Two pumps stand side by side with a heavy filter above each. When a pump is taken out, its filter has to stay where it is. Design the upright between them that makes this possible: one per cabinet, 300 a year.

The datum is the top of a steel cross bar, 80 wide and 15 thick, with the upright's axis on its centre line. At z = 766 lies the underside of a steel plate, 120 × 50 × 12, to which both filters are bolted. A 12 mm hole through the plate's middle opens into the upright. The filters' axes are 195 to either side of the upright's axis, and each weighs 70 kg full. Take the worst case as one filter alone, with no help from its pipes.

The pumps slide out past the upright, and their nearest faces pass 30 from its axis. It stands indoors, above a drip tray.

The pumps leave 60 between them, so I take a 40 × 40 box section, which keeps 10 clear on each side for a pump that is pushed out by hand.

One filter alone bends the post with 700 N × 195 = 136,500 N·mm. With a 5 mm wall and its rounded corners the section has about 6,460 mm³, which gives 21 MPa. S235 yields at 235, so strength is no concern, and the thick wall is easy to weld.

The post is a plain length of stock tube, sawn square to 766. It is welded to the bar below and the plate above, then powder coated with them. It has no holes of its own: the plate takes the filters' bolts, and the hole in the plate's middle lets out the air that welding and baking heat inside the tube.

The part in OpenSCAD (millimetres):

```openscad
// Filter post. It carries both filters, so that a pump comes out from under its own

$fn = 96;

BASE = 120;
RAIL_T = 4;
BEARER_HIGH = 60;
BAR = [80, 15];
BEARER_TOP = BASE + RAIL_T + BEARER_HIGH;
BED = BEARER_TOP + BAR[1];
JOINT = 2.5;
CAP_T = 12;
CHECK_LONG = 90;
FLOOR_Z = 220;
FILTER_POST = [40, 5];
SHAFT_HIGH = 200;
OUTLET_HIGH = 250;
SHIM = 5;
PUMP_RAIL = [40, 25];
LOW_Z = BED + PUMP_RAIL[1] + SHIM + SHAFT_HIGH;
CHECK_Z = LOW_Z + OUTLET_HIGH + JOINT;
FILTER_Z = CHECK_Z + CHECK_LONG + JOINT;
POST_TOP = FILTER_Z + FLOOR_Z - 2 * CAP_T - SHIM;

side = FILTER_POST[0];
wall = FILTER_POST[1];

module rounded_square(size, r) {
    offset(r = r)
        square(size - 2 * r, center = true);
}

linear_extrude(height = POST_TOP - BED)
    difference() {
        rounded_square(side, wall + 3);
        rounded_square(side - 2 * wall, 3);
    }
```
